In a 3 g pull-up, the upper skin of our aircraft's inner wing is squeezed and would buckle between its ribs. Design the lengthwise stiffener that prevents it. Twelve go into each half of the wing, upper and lower faces together, so 1,200 are needed a year.

Stations are measured from the aircraft's centreline. Metal ribs face each other at 35 and 735 mm. Four ribs, 4 mm thick, stand between them at 175, 315, 455 and 595 mm, and will be notched to suit. The skin is 1 mm plastic sheet, bonded along the stiffener's edge.

Wing bending shortens the stiffener by 0.235% at 3 g, whatever it is made of. The wing's inside is dry to damp. Weight matters more than anything else here.

Since the strain is imposed, a stiff material only attracts more load. Spruce is light, glues well and has about 11 GPa along the grain: 0.235% gives 26 MPa, under the 38 MPa at which it crushes when dry. Damp, at 20% moisture, it has about 9.5 GPa and crushes near 24 MPa. The same strain then gives 22 MPa, so it still holds, but with only about a tenth in hand.

I saw it from planed strip, 3 mm wide and 8 mm deep, and set it on edge. Depth square to the skin is what resists buckling. That section carries 26 x 24 = 624 N. Over the 140 mm between ribs, pinned at both ends, it buckles at π² x 11,000 x 128 / 140² = 709 N. The bonded skin holds it sideways, where 3 mm alone would be too slender.

The length is 699 mm, which leaves 0.5 mm for glue at each metal rib. A plain rectangle with square ends needs only one saw stop, which suits 1,200 a year.

The part in CadQuery (millimetres):

```python
"""Root stringer. Its length lies along z and its depth along y; the origin is its middle, at station 385."""

import cadquery as cq

FUSE_X = 770
TAPER_X = 1200
TIP_X = 2400
JOINT_X = 1700  # transport joint of the plug-in panels
END_RIB_T = 6
STRINGER = (3, 8)
SPIGOT_L = 10
FORK = 58
HANGER_T = 6
TAIL_TOP = 35
TAIL_ROOT = 655
HANGER_XS = (FORK / 2, FUSE_X - FORK / 2 - HANGER_T, FUSE_X + FORK / 2)  # inboard faces
SPANS = {"Root": (-TAPER_X, TAPER_X), "Taper": (TAPER_X, JOINT_X - END_RIB_T), "Panel": (JOINT_X + END_RIB_T, TIP_X - SPIGOT_L), "Tail": (TAIL_TOP + SPIGOT_L, TAIL_ROOT - SPIGOT_L)}
STRINGER_SPANS = {"Root": (HANGER_XS[0] + HANGER_T, HANGER_XS[1]), "Middle": (HANGER_XS[2] + HANGER_T, TAPER_X), "Taper": SPANS["Taper"], "Panel": SPANS["Panel"]}


def fitted_length(span):
    """Of a strip or tube between two stations, with room for glue at its ends."""
    return span[1] - span[0] - 1


span = "Root"

stringer = cq.Workplane("XY").box(*STRINGER, fitted_length(STRINGER_SPANS[span]))

result = stringer
```
